This part carries the neutral between a cable and one end of a switch pole. The switch is rated 630 A in free air, and 445 A in its sealed box at 35 °C outside.

Distances run outward from the pole's centre plane:
- An insulating tray reaches 21 mm.
- An upright copper contact, 8 mm thick, ends at 45.5 mm and stands flush with your front face. It must be joined for good and carry the full current. Our assembly floor allows no furnace and no open flame.
- The moulded base offers a groove 25.2 mm wide and 6.5 mm deep under the lid, with an M6 nut at 55 mm. The groove ends at 64.5 mm, where the base stops.
- The cable lug takes an M10 bolt at 81.5 mm, outside the base. That joint must stay tight for years.

We need 4,000 a year.

The groove sets the width. A copper bar of 25 x 6 mm has 0.1 mm of play a side and lies 0.5 mm below the lid. At 630 A it carries 630/(25 x 6) = 4.2 A/mm², and 5.7 for the short length beside the M6 hole. I accept that, since the shut box is held to 445 A.

The inner end is a fork that begins at 25 mm, 4 mm clear of the tray. Its slot is 8.1 mm wide and ends at 45.5 mm, so it also locates the contact. The two flanks give 2 x 20.5 x 6 = 246 mm² of joint, more than the bar's own 150 mm².

Resistance brazing takes seconds and needs no flame. A cooled jaw keeps the bolted end hard, so the lug joint stays tight. Silver plating follows the brazing.

The 11 mm hole sits 12.5 mm from the end, which leaves 7 mm of copper beside and beyond it. The whole shape is flat, so it is pierced and blanked.

The part in build123d (millimetres):

```python
"""Neutral terminal."""

from build123d import *

EDGE_R = 1
M6_CLEAR = 6.6
M10_CLEAR = 11
BAR_T = 6
TERMINAL_HOLE_Y = 81.5
TERMINAL_SCREW_Y = 55
NEUTRAL_W = 25
NEUTRAL_CORNER_R = 1.5
NOSE_W, NOSE_Y, NOSE_WAIST, NOSE_ROOT_Y, BRAZE_GAP = 18, 25, (10, 40), 45, 0.05
KNIFE_T = 8
KNIFE_Y1 = 45.5


def disc(d, at=((0, 0),)):
    with BuildSketch() as sketch:
        with Locations(*at):
            Circle(d / 2)
    return sketch.sketch


def outline(*corners, r=0):
    with BuildSketch() as sketch:
        with BuildLine():
            Polyline(*corners, close=True)
        make_face()
        if r:
            fillet(sketch.vertices(), r)
    return sketch.sketch


def both_sides(half):
    """A line that is symmetric about X = 0, from its right half."""
    return [(-x, y) for x, y in reversed(half)] + half


width = NEUTRAL_W
corner = NEUTRAL_CORNER_R

end = TERMINAL_HOLE_Y + width / 2
half = [(NOSE_W / 2, NOSE_Y), NOSE_WAIST, (width / 2, NOSE_ROOT_Y), (width / 2, end)]
with BuildPart() as piece:
    with BuildSketch() as blank:
        add(outline(*both_sides(half)))
        for (_, y), r in zip(half, (EDGE_R, BAR_T / 2, BAR_T / 2, corner)):
            fillet(blank.vertices().filter_by_position(Axis.Y, y - 0.01, y + 0.01), r)
        Rectangle(KNIFE_T + 2 * BRAZE_GAP, 2 * KNIFE_Y1, mode=Mode.SUBTRACT)
        add(disc(M10_CLEAR, [(0, TERMINAL_HOLE_Y)]), mode=Mode.SUBTRACT)
        add(disc(M6_CLEAR, [(0, TERMINAL_SCREW_Y)]), mode=Mode.SUBTRACT)
    extrude(amount=BAR_T)

result = piece.part
```
